For a toy that draws with felt markers we need the cap that shuts the pen holder. A three-year-old should be able to twist it off and on. Heights are in mm above the paper, on the pen's axis.

- The holder's sleeve ends at 66 and is 14.7 across, with a bead 15.2 across at its foot, below 58.2. It has a round right-hand groove, 1.55 wide on 7.78 radius, 3 pitch, from 59 to its top.
- The cap should come to rest on a ring at 57.4, in a recess 18.9 across.
- The marker's tail, 10 across, ends at 90 and needs steadying sideways.
- A coil spring, 7 outside and 6 inside, pushes on the tail with 2.2 N when it is 9.3 long. It must stay in the cap when the cap is off.
- Nothing limits the height above.

Make 100,000 a year.

The spring fixes the inside height: its seat lies 9.3 mm over the marker's tail, at 99.3 mm, and a 1.7 mm roof brings the cap to 101 mm. Outside it tapers from 18.7 mm at the rim, which drops into the recess, to 14.5 mm at the top.

The inner thread is a round bead 1.4 mm thick over one and a quarter turns; about two turns take the cap off. I use polypropylene because it stretches enough for that bead to be pulled straight off the core. In a stiffer plastic the core would have to unscrew, which makes an injection mould dearer and slower.

Four ribs near the top stand 10.1 mm apart at the tail and steady it; a cone at their lower ends finds it as the cap comes down.

The spring sits on a 5.8 mm peg. Four crush ribs on the peg bite into its end coil, so it stays in the cap when a child puts the cap aside.

The part in build123d (millimetres):

```python
"""Pen cap. Screws onto the pen tube until its rim meets the upper ring."""

import math
from build123d import *

DRAFT = 0.6  # degrees, on ribs, bosses and bores
SLOPE = math.tan(math.radians(DRAFT))
RUN = 0.2  # play of a moulded journal, on the diameter
RING_TOP = 58.7
SLEEVE_D = 15
SLEEVE_TOP = 66
THREAD_LOW = 59.6
THREAD_PITCH = 3
THREAD_R = 7.78
THREAD_BEAD = 1.4
CAP_D, CAP_TOP_D, CAP_TOP, CAP_WALL = 18.7, 14.5, 101, 1.7
CAP_Z = RING_TOP - 1.3  # the cap's rim stops on the floor of a recess in the upper ring
MARKER_D = 10
MARKER_L = 90
PEN_SPRING = (7, 0.5, 7, 16, CAP_TOP - CAP_WALL - MARKER_L)  # 2.2 N
CRUSH_D = 0.8
CRUSH_TIGHT = 0.2


def pillar(places, root, tip, d, mode=Mode.ADD):
    """Round bosses or cored holes from height root to height tip, d across at the tip, with draft."""
    way = 1 if tip > root else -1
    high = abs(tip - root)
    add([Solid.make_cone(d / 2 + SLOPE * high, d / 2, high, Plane((x, y, root), x_dir=(1, 0, 0), z_dir=(0, 0, way))) for x, y in places], mode=mode)


def rib(places, root, tip, size, mode=Mode.ADD, draft=DRAFT):
    """Ribs or pockets from height root to height tip, of that size at the tip, with draft."""
    high, way = abs(tip - root), 1 if tip > root else -1
    grow = 2 * high * math.tan(math.radians(draft))
    roots = [Face.make_rect(size[0] + grow, size[1] + grow, Plane((x, y, root), x_dir=(1, 0, 0), z_dir=(0, 0, way))) for x, y in places]
    add([Solid.extrude_taper(face, (0, 0, tip - root), draft) for face in roots], mode=mode)


def turned(outline, axis=Axis.Z):
    """A body of revolution from the corners (x, z) of its section."""
    return Solid.revolve(Face(Wire.make_polygon([(x, 0, z) for x, z in outline])), 360, axis)


def round_thread(first, turns, d):
    """The holder's right-hand thread in quarter turns, from turn first, with a section d across."""
    path = Edge.make_helix(THREAD_PITCH, THREAD_PITCH / 4, THREAD_R, center=(0, 0, THREAD_LOW))
    quarter = Solid.sweep(Face(Wire.make_circle(d / 2, Plane(path @ 0, x_dir=(1, 0, 0), z_dir=path % 0))), path, is_frenet=True)
    return [quarter.rotate(Axis.Z, 360 * at).translate((0, 0, THREAD_PITCH * at)) for at in (first + k / 4 for k in range(round(4 * turns)))]


roof, tail, r = CAP_TOP - CAP_WALL, MARKER_L - 6, MARKER_D / 2
with BuildPart() as cap:
    with PolarLocations(r + 1, 4):  # ribs that find and steady the marker's tail
        rib([(0, 0)], roof, tail, (1.8, 1))
    add(turned([(0, tail), (r + 1.2, tail), (r, tail + 3), (0, tail + 3)]), mode=Mode.SUBTRACT)
    with BuildSketch(Plane.XZ) as half:
        Polygon((SLEEVE_D / 2 + 0.3, CAP_Z), (CAP_D / 2, CAP_Z), (CAP_TOP_D / 2, CAP_TOP), (0, CAP_TOP), (0, roof), (CAP_TOP_D / 2 - CAP_WALL, roof),
                (SLEEVE_D / 2 - 0.12, SLEEVE_TOP + 0.5), (SLEEVE_D / 2 - 0.03, CAP_Z + 1.3), (SLEEVE_D / 2 + 0.25, CAP_Z + 0.7), align=None)
        fillet(half.vertices().sort_by_distance((CAP_TOP_D / 2, CAP_TOP))[0], 1)
    revolve()
    add(round_thread(0.3, 1.25, THREAD_BEAD))
    peg = PEN_SPRING[0] - 2 * PEN_SPRING[1]  # the spring's end coil bites into four crush ribs on this peg
    pillar([(0, 0)], roof, roof - 2.5, peg - RUN)
    with PolarLocations((peg + CRUSH_TIGHT - CRUSH_D) / 2, 4, 45):
        pillar([(0, 0)], roof, roof - 1.8, CRUSH_D - 0.04)
    pillar([(0, 0)], roof - 2.5, roof, peg - 2.4, Mode.SUBTRACT)

result = cap.part
```
